Background: a prosthetic thumb has two joints, closed by one cord. Nothing pulls it open again, so this part, the outer joint's hinge, must do that.

Requirements:
1. Let the thumb bend 60° from straight, and return it when the cord goes slack.
2. At full bend, ask at most 5 N of the cord, which then runs 6.8 mm in front of the axis.
3. Join two rigid pieces whose faces stand 1 mm from the axis on each side. The thumb is 17 mm wide there; up to 8 mm of depth from the axis is free for fixing in each piece.
4. Leave the middle open for a 0.8 mm sensor lead, which crosses at the axis.
5. Last in sweat and at 60 °C.
6. 50 are needed a year.

Since the thumb must open by itself, straight has to be the hinge's rest shape. That makes it a flat piece, laser cut from 1.5 mm polyether polyurethane rubber sheet with no forming. Polyester polyurethane won't do, as warm sweat breaks it down.

A flat hinge takes its whole bend in one direction, so it needs length. With 4 mm free between the bonds, 60° strains the surface by 0.75 x 1.05 / 4 = 20%.

Two straps of 4.4 mm, 12 mm across both, stand at the edges against twist and leave 3.2 mm for the lead. At 40 MPa they give 40 x 8.8 x 1.5³ / 12 / 4 = 25 N mm/rad. Full bend then asks 25 x 1.05 / 6.8 = 3.9 N of the cord. The return force fades to nothing near straight, so cord friction may leave the thumb slightly bent.

A 2.5 mm bridge joins the straps at the end that lies deep in the thumb. Both tongues are 5 mm long and have 0.5 mm barbs, which lock them in toothed slots for bonding.

The model, in build123d:

```python
"""Thumb web."""

import math
from collections import namedtuple
from build123d import *

WEB_T = 1.5
BRIDGE = 2.5
BARB = 0.5
Hinge = namedtuple("Hinge", "name reach width strap free embed bridge arm lead")
THUMB_HINGES = (Hinge("base", 70, 26, 6, 2, 5, 1, 5.8, 3.5), Hinge("end", 60, 12, 4.4, 2, 5, 1, 6.8, 0))  # a full curl takes 13.5 of cord


def tongue_edge(hinge):
    """One edge of a web's tongue, as (x, depth): a waist, a barb that catches behind a tooth of the slot, and a lead-in."""
    half, embed = hinge.width / 2, hinge.embed
    return [(half, 0), (half, embed / 6), (half - BARB, embed / 2), (half, embed / 2), (half, embed * 3 / 4), (half - BARB, embed)]


def both_edges(edge):
    return edge + [(-x, z) for x, z in edge[::-1]]


def web_radius(hinge, angle):
    return hinge.free / math.tan(math.radians(angle / 2))


hinge = THUMB_HINGES[1]
closed = 0

angle = hinge.reach * closed
with BuildPart() as strip:
    with BuildSketch(Plane.XY.offset(-hinge.free)):
        with GridLocations(hinge.width - hinge.strap, 0, 2, 1):
            Rectangle(hinge.strap, WEB_T)
    if angle:
        revolve(axis=Axis((0, -web_radius(hinge, angle), -hinge.free), (1, 0, 0)), revolution_arc=angle)
    else:
        extrude(amount=2 * hinge.free)
    for side, turn in ((-1, 180), (1, angle)):
        with BuildSketch(Plane(Rot(turn, 0, 0) * Pos(0, 0, hinge.free) * Plane.XZ.location)):
            Polygon(*both_edges(tongue_edge(hinge)), align=None)
            Rectangle(hinge.width - 2 * hinge.strap, 2 * (hinge.embed - BRIDGE * (side == hinge.bridge)), mode=Mode.SUBTRACT)
        extrude(amount=WEB_T / 2, both=True)

result = strip.part
```
